The fixed jaw of a basin wrench joins the shaft to a swinging hook and bites the nut. Origin: where pin and shaft axes cross. x runs along the pin toward the hook, y along the shaft outward, z across.

- Shaft: 12 mm, ball tip of 6 mm radius, flats 9 mm apart facing ±x. The jaw swings on it past 90° each way, then stops. A wave washer on one flat must be squeezed during fitting.
- Pin: grooved, 4 x 24 mm, gripped at its -x end.
- Hook: pivots at (20, 1) on a rivet, 6 mm stepping to 4 mm. Lug 11.3 mm thick. Shut, it rests on a plane at x = 12.4. Its tail, 4.6 mm wide and lying from z = 1.05 to 4.8, reaches 10.1 mm from the pivot and must stop at 90° open.
- Spring foot: 1.1 mm wire, entering along x at y = -2.3, z = -5.
- Shut, the hook's teeth peak at y = 23.6; nuts start at 10 mm.
- Load: 15 N m; 2600 N at the rivet.
- No grinding after hardening; 50,000 a year.

This jaw needs hard teeth and a tough body, so it is forged in 42CrMo4, then broached, milled, drilled and hardened. The forging parts at half its 16 mm thickness, with 5° of draft.

The notch is 9.15 mm wide, which leaves 0.15 mm of play on the flats without grinding. Its floor, at y = 6.3, clears the ball by 0.3 mm and meets the shaft's side at about 92°. A flared mouth squeezes the washer as the jaw goes on.

The gripping face is slightly convex and peaks at y = 13.7, about 10 mm below the hook's teeth. Its 13 teeth run on round the nose, where large nuts sit.

Two ears flank an 11.6 mm slot, 0.3 mm wider than the lug. One ear is bored 6.1 mm and the other 4.1 mm, so the rivet's step seats inside the second. A pocket in the slot's floor lets the tail swing in, and its end stops the hook at 90°. The -x wall is 10.4 mm thick and takes most of the length of the pin's grooves.

The part in CadQuery (millimetres):

```python
"""Heel jaw."""

import math

import cadquery as cq

FLATS = 9
PIN_D = 4
FLAT_PLAY = 0.15
LEAD_IN = 1.3
PIVOT = cq.Vector(20, 1)
DRAFT, MILL_R = 5, 0.3
TOOTH_PITCH, TOOTH_DEPTH, TOOTH_LAND, TOOTH_FACE = 2, 0.9, 0.2, 0.3
HEEL_T, HEEL_EDGE_R, HEEL_CORNER_R = 16, 1.5, 2.5
HEEL_END, THROAT, THROAT_R, EAR_R = -15, cq.Vector(11, 7.5), 3, 6.3
NOTCH_W, NOTCH_FLOOR = FLATS + FLAT_PLAY, 6.3
FACE_CENTRE, FACE_R, FACE_START, FACE_SWEEP, HEEL_NOSE_R, HEEL_TEETH = cq.Vector(-8, -46.3), 60, 95.5, 20, 3, 13
ROUGH_END, ROUGH_NOSE, ROUGH_NOTCH_W, ROUGH_FLOOR = 15.2, (10.5, 13.4), 6.6, 5  # as forged, with stock for the broaches
SLOT_W, SLOT_FLOOR = 11.6, 12.4
POCKET_FLOOR, POCKET_END, POCKET_W, POCKET_R = 9.5, 3.2, 8, 3  # the hook's tail swings into it and stops at its end
RIVET_D = 6
RIVET_TAIL_D = 4
EAR_PLAY = 0.1
WIRE_BEND_R = 1.3
COIL_R = 7
LEG_L = 2
FOOT_L = 2
FOOT_HOLE = 2
FOOT_HOLE_Z = -4.6
SPRING_HOLE_L = 2.5
FOOT_TIP = cq.Vector(-COIL_R - WIRE_BEND_R - FOOT_L, -LEG_L - WIRE_BEND_R, 0)


def forged(outline, thickness, edge_r):
    """The outline drafted to both sides of the parting plane, with round edges."""
    half = cq.Workplane("XY").placeSketch(outline).extrude(thickness / 2, taper=DRAFT)
    return half.union(half.mirror("XY")).faces("|Z").edges().fillet(edge_r)


def teeth(path, count):
    """Saw teeth with their tips on the path, the metal to its right, the steep faces toward its start."""
    tooth = [(0, TOOTH_DEPTH), (TOOTH_FACE, 0), (TOOTH_FACE + TOOTH_LAND, 0), (TOOTH_PITCH - TOOTH_LAND, TOOTH_DEPTH)]
    return [path(n * TOOTH_PITCH + along, depth) for n in range(count) for along, depth in tooth]


def heel_forging():
    bottom, ear_top, side = PIVOT.y - EAR_R, PIVOT.y + EAR_R, ROUGH_NOTCH_W / 2
    corners = [(PIVOT.x, ear_top), (THROAT.x, ear_top), ROUGH_NOSE, (HEEL_END, ROUGH_END), (HEEL_END, bottom),
               (-side, bottom), (-side, ROUGH_FLOOR), (side, ROUGH_FLOOR), (side, bottom), (PIVOT.x, bottom)]
    block = cq.Workplane("XY").moveTo(*corners[0])
    for corner in corners[1:]:
        block = block.lineTo(*corner)
    block = block.threePointArc((PIVOT.x + EAR_R, PIVOT.y), corners[0]).close()

    outline = cq.Sketch().face(block.val())
    for corner, radius in zip(corners[1:-1], [THROAT_R] + 7 * [HEEL_CORNER_R]):
        outline = outline.reset().vertices(cq.selectors.NearestToPointSelector(corner)).fillet(radius)
    return forged(outline.reset(), HEEL_T, HEEL_EDGE_R)


def heel_broach():
    """The section that the broach clears over the heel's convex face and round its nose."""
    face_l, face_end = FACE_R * math.radians(FACE_SWEEP), math.radians(FACE_START - FACE_SWEEP)
    nose_centre = FACE_CENTRE + cq.Vector(math.cos(face_end), math.sin(face_end)) * (FACE_R - HEEL_NOSE_R)

    def bite(along, depth):
        """The point at a length along the face and nose arcs, and a depth below them."""
        if along < face_l:
            centre, radius = FACE_CENTRE, FACE_R
        else:
            centre, radius = nose_centre, HEEL_NOSE_R
        angle = face_end + (face_l - along) / radius
        return centre + cq.Vector(math.cos(angle), math.sin(angle)) * (radius - depth)

    row = teeth(bite, HEEL_TEETH)[:-1]
    left, back = HEEL_END - 1, ROUGH_END + HEEL_T
    points = [cq.Vector(left, row[0].y), *row, THROAT, cq.Vector(PIVOT.x, THROAT.y), cq.Vector(PIVOT.x, back), cq.Vector(left, back)]
    return [(p.x, p.y) for p in points]


def notch_broach():
    """The notch for the shaft, with a lead-in that squeezes the washer as the head goes on."""
    side, mouth = NOTCH_W / 2, PIVOT.y - EAR_R
    half = [(side - MILL_R, NOTCH_FLOOR), (side, NOTCH_FLOOR - MILL_R), (side, mouth + LEAD_IN), (side + 2 * LEAD_IN, mouth - LEAD_IN)]
    return half + [(-x, y) for x, y in reversed(half)]


heel = heel_forging()
for section in (heel_broach(), notch_broach()):
    heel = heel.cut(cq.Workplane("XY", origin=(0, 0, -HEEL_T)).polyline(section).close().extrude(2 * HEEL_T))

# slot between the ears
slot = (
    cq.Workplane("XY")
    .box(3 * EAR_R, 2 * HEEL_T, SLOT_W, centered=(False, True, True))
    .edges("|Y")
    .fillet(MILL_R)
    .translate((SLOT_FLOOR, 0, 0))
)
pocket = (
    cq.Workplane("XY")
    .box(EAR_R, 3 * EAR_R, POCKET_W, centered=False)
    .edges("|X")
    .fillet(POCKET_R)
    .faces("<X")
    .edges()
    .fillet(MILL_R)
    .translate((POCKET_FLOOR, POCKET_END - 3 * EAR_R, SLOT_W / 2 - POCKET_W))
)
heel = heel.cut(slot).cut(pocket)

# rivet hole, wide in the lower ear and narrow in the upper one
ear_bottom = cq.Workplane("XY", origin=(PIVOT.x, PIVOT.y, -HEEL_T / 2))
heel = heel.cut(ear_bottom.circle((RIVET_D + EAR_PLAY) / 2).extrude(HEEL_T / 2))
ear_top = cq.Workplane("XY", origin=(PIVOT.x, PIVOT.y, 0))
heel = heel.cut(ear_top.circle((RIVET_TAIL_D + EAR_PLAY) / 2).extrude(HEEL_T))

# pin hole, along the whole jaw
heel = heel.cut(cq.Workplane("YZ", origin=(-2 * HEEL_T, 0, 0)).circle(PIN_D / 2).extrude(4 * HEEL_T))

# hole for the spring's foot, open through the round corner of the slot
foot = cq.Workplane("YZ", origin=(SLOT_FLOOR - SPRING_HOLE_L, PIVOT.y + FOOT_TIP.y, FOOT_HOLE_Z))
heel = heel.cut(foot.circle(FOOT_HOLE / 2).extrude(SPRING_HOLE_L + MILL_R))

result = heel
```
